- Seals a plastic cap on a robot joint's housing against dust and splashes, to IP54.
- The housing's rim is a flat oval: a barrel of 151 mm outside and 141 mm inside, cut at 20 degrees to the square.
- The cap's edge is parallel to the rim. Three screws draw the cap onto fixed posts, which leaves a gap of 1.3 mm at the rim.
- The posts, not the seal, must carry the screws' pull.
- The cap comes off for repairs, often on a raised arm, and the seal should stay on the housing.
- Annual need: 600.

The posts fix the gap, so the seal has to be soft enough to fill it without bowing the cap. Foam of 2 mm, squeezed to 1.3 mm, gives up 34% of its thickness. That takes in the unevenness of a moulded edge and a painted rim.

The shape is the rim's own oval: 160 x 150 mm outside, with its inner edge level with the housing's inside. The outer edge stays 0.5 mm within the barrel, so the foam doesn't show or catch. That leaves a strip 4.5 mm wide before the stretch of the slant.

The foam is self-adhesive and sticks to the housing, so it can't fall out when the cap is lifted. It is laser cut from flat sheet: the oval needs no die, and a changed outline costs only a new file.

The model, in FreeCAD:

```python
"""Large cap gasket."""

import math
import FreeCAD as App
import Part
from FreeCAD import Vector

CAP_SLANT = 20
GASKET_T = 2

# Large
d = 151
wall = 5
r = d / 2


def polar(radius, angle, z=0):
    return Vector(radius * math.cos(math.radians(angle)), radius * math.sin(math.radians(angle)), z)


def circle(d, count, z=0, start=0):
    return [polar(d / 2, start + 360 * k / count, z) for k in range(count)]


def rim_oval(r):
    """A barrel's slanted section, in eight arcs."""
    points = [Vector(p.x / math.cos(math.radians(CAP_SLANT)), p.y, 0) for p in circle(2 * r, 16)]
    arcs = [Part.Arc(points[k - 1], points[k], points[k + 1]).toShape() for k in range(0, 16, 2)]
    return Part.Face(Part.Wire(arcs))


# self-adhesive
outer = rim_oval(r - 0.5).extrude(Vector(0, 0, GASKET_T))
inner = rim_oval(r - wall).extrude(Vector(0, 0, GASKET_T))
gasket = outer.cut(inner)

result = gasket
Part.show(result)
```
